Customers bolt their own grippers to our arm, so its last piece must offer the standard face ISO 9409-1-50-4-M6: 63 h8 rim, 31.5 H7 recess, four M6 on a 50 circle at 45°, and a 6 H7 pin hole at radius 25.

Behind it is a gearbox. From its output face, positive toward the tool:
- output: 46 across, eight M4 threads on a 24 circle;
- the gearbox case, 60 across, stands still at -4;
- the tool face may lie up to 20 out;
- a 4 mm zeroing gauge enters the rim from the rear at 8.

A gripper's spigot enters the recess by 5. The worst load is 20 kg with its centre 216 from the output face, held level. 150 a year, indoors.

Held level, the load bends the joint with 20 x 9.81 x 0.216 = 42 N m. The most loaded M4 on the small 24 circle takes 4 x 42 / (8 x 0.024) = 0.9 kN, so eight of them are enough.

Those screws set the depth. Their heads reach a radius of 15.5 and just fit inside the 31.5 recess. Heads of 4, the gripper's spigot of 5 and 2 of air make the recess 11 deep. A web of 4 under the heads then puts the tool face 15 out.

At the back, a rim 2 high reaches over the output's 46 diameter and centres the flange. It stops 2 short of the still case.

C45 holds threads and a pressed pin through many tool changes. The piece is turned, so rim and recess run true to each other. The holes are made on the mill, the gauge hole in a jig, and it is zinc-plated.

CAD program (CadQuery, mm):

```python
"""Tool flange. z = 0 is the tool face and +z points to the gearbox, whose output face lies at z = 15; the rear is +y."""

import math
import cadquery as cq

LEAD = 0.8  # lead-in chamfer of seats and spigots
PITCH = {3: 0.5, 4: 0.7, 5: 0.8, 6: 1.0, 8: 1.25, 10: 1.5, 12: 1.75, 16: 2.0}
CLEAR = {3: 3.4, 4: 4.5, 5: 5.5, 6: 6.6, 8: 9, 10: 11, 12: 13.5, 16: 17.5}


def spigot(bore):
    """The diameter that slides into a bore; large bores are milled, and need more play."""
    return bore - (0.04 if bore <= 100 else 0.08)


FLANGE_DOWN = 129
DOWEL = (6, 14)
NOSE_END = -92
J6_OUT_D = 46
J6_OUT = -114
FLANGE_D, FLANGE_RECESS, FLANGE_DOWEL = 63, 31.5, (25, 0)
FLANGE_SCREW, FLANGE_PCD = 4, 24
FLANGE_SEAT, FLANGE_JOINT = 11, J6_OUT + FLANGE_DOWN
ZERO_PIN, ZERO_DEEP, ZERO_PITCH = 4, 4, 40
ZERO_Z = NOSE_END + 10 - ZERO_PITCH + FLANGE_DOWN
ADAPTER = 11
ADAPTER_SCREW, ADAPTER_LENGTH, ADAPTER_PCD = 6, 12, 50
ADAPTER_SEAT = 6.5 - ADAPTER

pitch = PITCH[ADAPTER_SCREW]
thread_end = ADAPTER_SEAT + math.ceil(ADAPTER_LENGTH + 2 * pitch)

# Disc with the tool recess in front and the gearbox seat behind
recess = cq.Workplane("XY").circle(FLANGE_RECESS / 2).extrude(FLANGE_SEAT)
gearbox_seat = cq.Workplane("XY", origin=(0, 0, FLANGE_JOINT)).circle(J6_OUT_D / 2).extrude(2)
flange = (
    cq.Workplane("XY")
    .circle(spigot(FLANGE_D) / 2)
    .extrude(FLANGE_JOINT + 2)
    .cut(recess)
    .cut(gearbox_seat)
    .faces("<Z").edges().chamfer(LEAD)
    .faces(">Z").edges().chamfer(0.5)
)

# Clearance holes for the flange screws
clearance = (
    cq.Workplane("XY", origin=(0, 0, FLANGE_SEAT - 0.5))
    .polarArray(FLANGE_PCD / 2, 0, 360, 8)
    .circle(CLEAR[FLANGE_SCREW] / 2)
    .extrude(FLANGE_JOINT - FLANGE_SEAT + 1)
)

# Blind threads with their deeper core holes
threads = (
    cq.Workplane("XY")
    .polarArray(ADAPTER_PCD / 2, 45, 360, 4)
    .circle(ADAPTER_SCREW / 2)
    .extrude(thread_end)
)
cores = (
    cq.Workplane("XY")
    .polarArray(ADAPTER_PCD / 2, 45, 360, 4)
    .circle((ADAPTER_SCREW - pitch) / 2)
    .extrude(thread_end + 2 * pitch)
)

dowel_hole = cq.Workplane("XY").center(*FLANGE_DOWEL).circle(DOWEL[0] / 2).extrude(8)

# Zero pin hole in the rear of the rim
zero_hole = (
    cq.Workplane("XZ", origin=(0, FLANGE_D / 2 - ZERO_DEEP, ZERO_Z))
    .circle(ZERO_PIN / 2)
    .extrude(-(ZERO_DEEP + 3))
)

result = flange.cut(clearance).cut(threads).cut(cores).cut(dowel_hole).cut(zero_hole)
```
